- Job: right-hand side member of a spraying drone's frame; joins two corner castings and carries legs, battery and tank.
- Datum: beam centre; x toward the nose, y inward, z up.
- Corners: shoulders at x ±282. Spigots 25.7 wide, 45.7 high and 40 long enter each end, with M5 threads facing outward, 10 and 30 from the shoulder at z ±12.
- Legs, on the outer side: M6 through-bolts at (x, z) 211.2, 15.0; 212.8, -15.0; -199.0, 10.2; -221.0, -10.2.
- On top, y 0: M4 screws at x -120 and -106 (load cell), 35 and 155 (battery cradle).
- Underneath: M4 at x -140, 0 and 140, y 9 (cable duct); 5 mm push-in cable mounts at x ±182, y -4.
- Cables run inside.
- Load: 171 N m vertical bending at mid-length.
- Rain, pesticide, daily hosing.
- 20,000 a year.

The spigots and the cables call for a hollow, constant section, so I saw drawn 6061-T6 box to 564 mm and drill it in a jig. A milled or welded beam would add work and no function.

The box is 30 x 50 mm with 2 mm walls. Its 26 x 46 mm inside leaves 0.3 mm in all round a spigot's width and height for epoxy. Standing on edge, and less the duct's hole at mid-length, it has a section modulus of about 3,480 mm³. Then 171 N m gives 49 N/mm², far below the yield of about 240.

An M4 thread would get fewer than three turns in a 2 mm wall, so those holes are 6 mm, for rivet nuts. The leg bolts would dent a hollow box. Their holes are 6.6 mm in the outer wall but 9.2 mm in the inner one, so that a spacer sleeve can be pushed in round each bolt. Anodising protects the beam against spray.

The model, in CadQuery:

```python
"""Right beam."""

import math
import cadquery as cq

REAR = -1
FRONT = 1
BOTH = (1, -1)


def sin(angle):
    return math.sin(math.radians(angle))


def cos(angle):
    return math.cos(math.radians(angle))


FRAME_SLOPE = 15
BEAM_W, BEAM_H, BEAM_WALL, BEAM_R = 30, 50, 2, 3  # cold-drawn to EN 754-8, the inside within 0.2
SIDE_HALF = 282
SPIGOT_SCREWS = [(along, across) for along in (10, 30) for across in (-12, 12)]
DUCT_HALF, DUCT_SCREWS, DUCT_SCREW_X = 165, (-140, 0, 140), -9
RIVET_NUT = (4, 6, 10)  # thread, body, length
TIE_Y = DUCT_HALF + 17
TIE_X = 4
TIE_STEM = 5
LEGS = {REAR: (-210, -32, 485.8, -215), FRONT: (212, 18, 529, 170)}
LEG_BOLTS = [(0, 15), (0, -15)]
CRUSH_SLEEVE = (6.6, 9, BEAM_W - BEAM_WALL)  # keeps the leg's bolts from denting the beam
CELL_FOOT = [(-50, 0), (-36, 0)]
CELL_Y = -70
CRADLE_SCREWS = (35, 155)


def leg_bolts(end):
    """Bolt centres (x, z) on the beam's outer face, turned with the leg."""
    along, rake = LEGS[end][:2]
    angle = rake - FRAME_SLOPE
    return [(along + x * cos(angle) - y * sin(angle), x * sin(angle) + y * cos(angle)) for x, y in LEG_BOLTS]


half = SIDE_HALF
spigot_screws = [(end * (half - along), across) for end in BOTH for along, across in SPIGOT_SCREWS]
legs = [bolt for end in BOTH for bolt in leg_bolts(end)]
top_nuts = [(x, 0) for x in (*(CELL_Y + x for x, _ in CELL_FOOT), *CRADLE_SCREWS)]
duct_nuts = [(x, -DUCT_SCREW_X) for x in DUCT_SCREWS]
ties = [(end * TIE_Y, -TIE_X) for end in BOTH]

outer_face = cq.Workplane("XZ", origin=(0, -BEAM_W / 2, 0))
inner_face = cq.Workplane("XZ", origin=(0, BEAM_W / 2, 0))
top_face = cq.Workplane("XY", origin=(0, 0, BEAM_H / 2))
bottom_face = cq.Workplane("XY", origin=(0, 0, -BEAM_H / 2))

inside = (
    cq.Workplane("XY")
    .box(2 * half, BEAM_W - 2 * BEAM_WALL, BEAM_H - 2 * BEAM_WALL)
    .edges("|X")
    .fillet(BEAM_R - BEAM_WALL)
)

result = (
    cq.Workplane("XY")
    .box(2 * half, BEAM_W, BEAM_H)
    .edges("|X")
    .fillet(BEAM_R)
    .cut(inside)
    .copyWorkplane(outer_face)
    .pushPoints(spigot_screws)
    .circle(5.5 / 2)
    .cutBlind(-6)
    .copyWorkplane(outer_face)
    .pushPoints(legs)
    .circle(6.6 / 2)
    .cutBlind(-6)
    .copyWorkplane(inner_face)
    .pushPoints(legs)
    .circle((CRUSH_SLEEVE[1] + 0.2) / 2)
    .cutBlind(7)
    .copyWorkplane(top_face)
    .pushPoints(top_nuts)
    .circle(RIVET_NUT[1] / 2)
    .cutBlind(-6)
    .copyWorkplane(bottom_face)
    .pushPoints(duct_nuts)
    .circle(RIVET_NUT[1] / 2)
    .cutBlind(6)
    .copyWorkplane(bottom_face)
    .pushPoints(ties)
    .circle(TIE_STEM / 2)
    .cutBlind(5)
)
```
